- This part keeps a filter membrane in a small polycarbonate breather of a wafer box.
- Membrane: PTFE disc, 20.4 mm across and 0.2 thick, in a recess 20.6 across and 0.15 deep.
- Housing: round the membrane is a flat land, out to a bore of 23.2. The bore is 2.6 deep above the land, and nothing may stand out of it.
- Air passage under the membrane: 16.8 across. The cap must not throttle it.
- The joint is permanent, must let no particle past the membrane's rim, and may add no glue or metal.
- Washed at 70 °C. 100,000 a year.

With glue and metal ruled out, the cap is welded by ultrasound, so it is moulded from the housing's own polycarbonate. A plain ring is enough: 23 mm outside, 2.6 mm thick to end flush, and an 18 mm opening that is wider than the passage below.

The weld needs a place to start. A ridge 0.3 mm high and 0.6 mm wide runs round the underside at a diameter of 21.7 mm, over the housing's land and outside the membrane. It melts first and lets the flat face settle on the land. The face then presses the membrane's rim, which stands 0.05 mm above its recess, over a band 1.2 mm wide. A two-plate mould makes the ring, with no slides.

The part in CadQuery (millimetres):

```python
"""Breather cap. The ring that pinches the membrane's rim. Its ridge is drawn as moulded, and melts into the housing's land."""

import cadquery as cq

CAP_D, CAP_T, VENT_D = 23, 2.6, 18
MEMBRANE_D = 20.4
DIRECTOR = 0.3

r, ridge = CAP_D / 2, (CAP_D + MEMBRANE_D) / 4
result = (
    cq.Workplane("XZ")
    .polyline([(VENT_D / 2, 0), (ridge - DIRECTOR, 0), (ridge, -DIRECTOR), (ridge + DIRECTOR, 0), (r, 0), (r, CAP_T), (VENT_D / 2, CAP_T)])
    .close()
    .revolve(360, (0, 0, 0), (0, 1, 0))
)
```
